- A bath's drain fitting comes out through a slot in the rear panel. This part closes the slot and stops the fitting from turning while its cap is worked with a spanner, so that the thin pipe behind isn't twisted.
- Datum: centre of the slot, on the panel's outer face.
- Slot: 20 mm wide, 35 mm high, with round ends.
- Fitting: hexagon 17 mm across flats, two flats upright, centred 5 mm below the datum. It stands 4 mm out of the panel, and its position varies a little with the welded pipe.
- Panel nuts: M4 at 18 mm to the left and right of the datum; screw heads are 8 mm across.
- Drips of water, glycol or oil.
- 3,000 a year.

The spanner's torque has to go into the panel, so a flat plate with a hexagonal hole slips over the fitting and is screwed down. Stainless 304, 1.5 mm thick, stands the drips. The plate is laser-cut, tumbled to take off the edges, and passivated.

The hole is 17.4 mm across flats: 0.2 mm clear on each flat, enough to slide on and still catch the hexagon early. It sits 5 mm below the plate's centre, where the fitting is.

At 50 x 42 mm the plate covers the slot with 3.5 mm to spare above and below. The screw holes are 5.8 mm for M4 screws, so the plate can shift 0.9 mm any way to follow the welded pipe before it is tightened.

The model, in FreeCAD:

```python
"""Drain plate. The origin is the slot's centre on the panel's outer face; Y points down, Z out of the panel."""

import math

import FreeCAD as App
import Part
from FreeCAD import Vector

PLATE_T = 1.5
M5_CLEAR = 5.8
DRAIN_Z = 200
DRAIN_PLATE_SIZE = (50, 42)
DRAIN_SLOT_Z = DRAIN_Z + 5
HEX_AF = 17
SIDES = (-1, 1)

DRAIN_SCREWS = [Vector(s * 18, 0, 0) for s in SIDES]


def pierce(piece, seats, d):
    """Holes under the seats, in the piece."""
    for seat in seats:
        piece = piece.cut(Part.makeCylinder(d / 2, 12, seat - Vector(0, 0, 6)))
    return piece


width, height = DRAIN_PLATE_SIZE
plate = Part.makeBox(width, height, PLATE_T, Vector(-width / 2, -height / 2, 0))
corners = [e for e in plate.Edges if e.BoundBox.ZLength > PLATE_T / 2]
plate = plate.makeFillet(4, corners)

hex_radius = (HEX_AF / 2 + 0.2) / math.cos(math.radians(30))
hex_points = [
    Vector(
        hex_radius * math.cos(math.radians(a)),
        DRAIN_SLOT_Z - DRAIN_Z + hex_radius * math.sin(math.radians(a)),
        0,
    )
    for a in range(30, 390, 60)
]
hexagon = Part.Face(Part.makePolygon(hex_points + hex_points[:1]))
plate = plate.cut(hexagon.extrude(Vector(0, 0, PLATE_T)))
plate = pierce(plate, DRAIN_SCREWS, M5_CLEAR)

result = plate
Part.show(result)
```
